Background: the shaft of a small outrunner motor, which carries the spinning bell and a propeller. Heights are from the motor's mounting face.

Requirements:
- Two 685 bearings, 5 mm bore, at 3 to 8 mm and 14 to 19 mm. Their inner rings are 6.9 mm across.
- The bearings want a light axial preload, and the bell with its shaft must come out for service.
- Aluminium bell cap: bore 5.5 mm, from 20 to 25.5 mm, fixed for good.
- Propeller hub: bore 5.1 mm, from 25.5 to 32.5 mm, held by a standard M5 lock nut 7 mm high.
- Nothing may reach below the mounting face.
- Thrust 15 N either way, peak torque 0.37 N m, 19,000 rpm.
- Outdoor use in dry weather; 2,400 a year.

Bearing fits and a thread on one slim axis call for turning, then hardening and grinding. I use 420 stainless, which hardens and stands outdoor air.

The journal must slide in the bearings, for the preload and for service. The bore of a normal 685 may be anywhere from 4.992 to 5 mm, so a journal of 4.995 mm can miss that by 0.003 mm. I draw it at 4.989 mm and have it ground to 4.987 to 4.991 mm, which leaves 0.001 to 0.013 mm of play. A collar 6.8 mm across, from 19 to 20 mm, rests on the upper inner ring. The lower end stops at 2.2 mm and is tapped M3, 7 mm deep. A screw and washer there squeeze a 1 mm O-ring into the 0.8 mm left below the lower bearing. That gives the preload and keeps the screw's head above the mounting face.

Above the collar the seat is 5.52 mm for the 5.5 mm bore. At an estimated 90 MPa and a friction of 0.1 it holds 0.1 × 90 × π × 5.5² × 4.6 / 2 = 2 N m, five times the peak torque. The M5 thread starts at 31 mm, inside the hub, so the nut always clamps the hub before it runs out of thread.

CAD program (build123d, mm):

```python
"""Motor shaft."""

from build123d import *

BEARING_BORE = 5
STATOR_H = 12
STATOR_Z = 7
TUBE_H = STATOR_Z + STATOR_H
SEAT_Z = 25.5
SHAFT_D, SHAFT_END, SHAFT_TOP = 5, 2.2, 42
JOURNAL_D = BEARING_BORE - 0.011  # ground to 4.987 to 4.991: slides in the bearings, so that the O-ring preloads them and the bell comes off
COLLAR_D, COLLAR_H, CAP_BORE, PRESS = 6.8, 1, 5.5, 0.02
SHAFT_TAP = 7
SHAFT_DRILL = 9
SHAFT_HOLLOW = (1.5, 4)
LEAD_IN = 0.3


def turned(profile):
    """The half section (radius, z) of a round piece."""
    with BuildSketch(Plane.XZ) as section:
        Polygon(*profile, align=None)
    return section.sketch


journal, seat, stud, collar_top = JOURNAL_D / 2, (CAP_BORE + PRESS) / 2, SHAFT_D / 2, TUBE_H + COLLAR_H
seat_top, hollow = SEAT_Z - 0.3, SHAFT_HOLLOW[0] / 2
section = turned([(3 / 2, SHAFT_END), (journal - LEAD_IN, SHAFT_END), (journal, SHAFT_END + LEAD_IN), (journal, TUBE_H), (COLLAR_D / 2, TUBE_H),
                  (COLLAR_D / 2, collar_top), (seat, collar_top), (seat, seat_top - 0.6), (stud, seat_top), (stud, SHAFT_TOP - 0.5),
                  (stud - 0.5, SHAFT_TOP), (hollow, SHAFT_TOP), (hollow, SHAFT_TOP - SHAFT_HOLLOW[1]), (0, SHAFT_TOP - SHAFT_HOLLOW[1]),
                  (0, SHAFT_END + SHAFT_DRILL), (2.5 / 2, SHAFT_END + SHAFT_DRILL), (2.5 / 2, SHAFT_END + SHAFT_TAP), (3 / 2, SHAFT_END + SHAFT_TAP)])
with BuildPart() as shaft:
    revolve(section, Axis.Z)

result = shaft.part
```
